Under the machine's roof hangs a panel with camera and lamps. Between the two we want a glowing yellow edge all round, from a piece that also sets the gap. 500 a year.

Datum: y = 0 at the machine's front, widths from the panel's centre line. The roof's underside is at z 583 and the panel's top at z 573. The panel is a trapezium with 14 mm corners: half width 122 at y 78, 84.6 at y 570. The roof is open inside, up to 16 mm from that outline.

Six 3.5 mm screws clamp the stack, at y 110, 330 and 540, 8 mm in from the sides. Two lamps, 12 wide and 300 long, lie 55 mm either side of the centre line. A 4 mm cable runs from the centre line out to the right at y 500, just under the roof. Storage is at -20 to 60 °C.

Cast acrylic, yellow and 10 mm thick, fills the gap exactly and carries light to its rim. Laser cutting leaves a clear edge, which is the face one sees, so no polishing follows.

The piece is a frame 16 mm wide. Its outside follows the panel, so that the glowing line is even, and its inside follows the roof's opening, which keeps lamps and camera free.

Acrylic moves more than the aluminium round it: over the 430 mm between the end screws, 47 x 10⁻⁶ x 430 x 40 = 0.8 mm. The screw holes are therefore 7.5 mm, 2 mm clear of the screws all round, and still leave about 4 mm of acrylic on each side. For the cable I mill a groove across the right-hand side, in the top face, 6 mm wide and 6 mm deep. A gap right through could be cut by the laser with the rest, but it would break the glowing line for 6 mm. The 4 mm cable fits in the groove, and 4 mm of acrylic carry the line on below. The cable is laid under the roof before the frame goes up.

CAD program (FreeCAD, mm):

```python
"""Light guide. The panel's centre line is at x = -72; y and z are the machine's."""

import math
import FreeCAD as App
import Part
from FreeCAD import Vector

INNER = 250
SHEET = 2
ROOF_Z = 585

CAMERA = (-72, 266)
CAP_FRONT = 78
CAP_REAR = 604
CAP_HALF = 122
SPINE_HALF = 82
BAND_W = 16
GUIDE_T = 10
GUIDE_REAR = 570


def cap_half(y):
    return CAP_HALF + (SPINE_HALF - CAP_HALF) * (y - CAP_FRONT) / (CAP_REAR - CAP_FRONT)


def cap_plan(rear, inset=0):
    """The corners of the cap's plan, with its sides moved in by inset."""
    slope = (SPINE_HALF - CAP_HALF) / (CAP_REAR - CAP_FRONT)
    side = inset * math.hypot(1, slope)
    front, rear = CAP_FRONT + inset, rear - inset
    return [(CAMERA[0] + s * (cap_half(y) - side), y) for s, y in ((-1, front), (1, front), (1, rear), (-1, rear))]


CAP_SCREWS = [(CAMERA[0] + s * (cap_half(y) - BAND_W / 2), y) for s in (-1, 1) for y in (110, 330, 540)]
ROOF_LEAD = (500, 573)


def prism(corners, z0, z1, r):
    """An upright prism with its vertical edges rounded to r."""
    pts = [Vector(x, y, z0) for x, y in corners]
    solid = Part.Face(Part.makePolygon(pts + pts[:1])).extrude(Vector(0, 0, z1 - z0))
    upright = [e for e in solid.Edges if e.BoundBox.ZLength > (z1 - z0) / 2]
    return solid.makeFillet(r, upright)


ROOF_UNDER = ROOF_Z - SHEET

guide = prism(cap_plan(GUIDE_REAR), ROOF_UNDER - GUIDE_T, ROOF_UNDER, 14)
opening = prism(cap_plan(GUIDE_REAR, BAND_W), ROOF_UNDER - GUIDE_T, ROOF_UNDER, 20 - BAND_W)
guide = guide.cut(opening)

for x, y in CAP_SCREWS:
    guide = guide.cut(Part.makeCylinder(7.5 / 2, GUIDE_T, Vector(x, y, ROOF_UNDER - GUIDE_T)))

# the cable's groove, in the right-hand side only; the glowing line runs on below it
groove = Part.makeBox(INNER - CAMERA[0], 6, 6, Vector(CAMERA[0], ROOF_LEAD[0] - 3, ROOF_UNDER - 6))
guide = guide.cut(groove)

result = guide.removeSplitter()
Part.show(result)
```
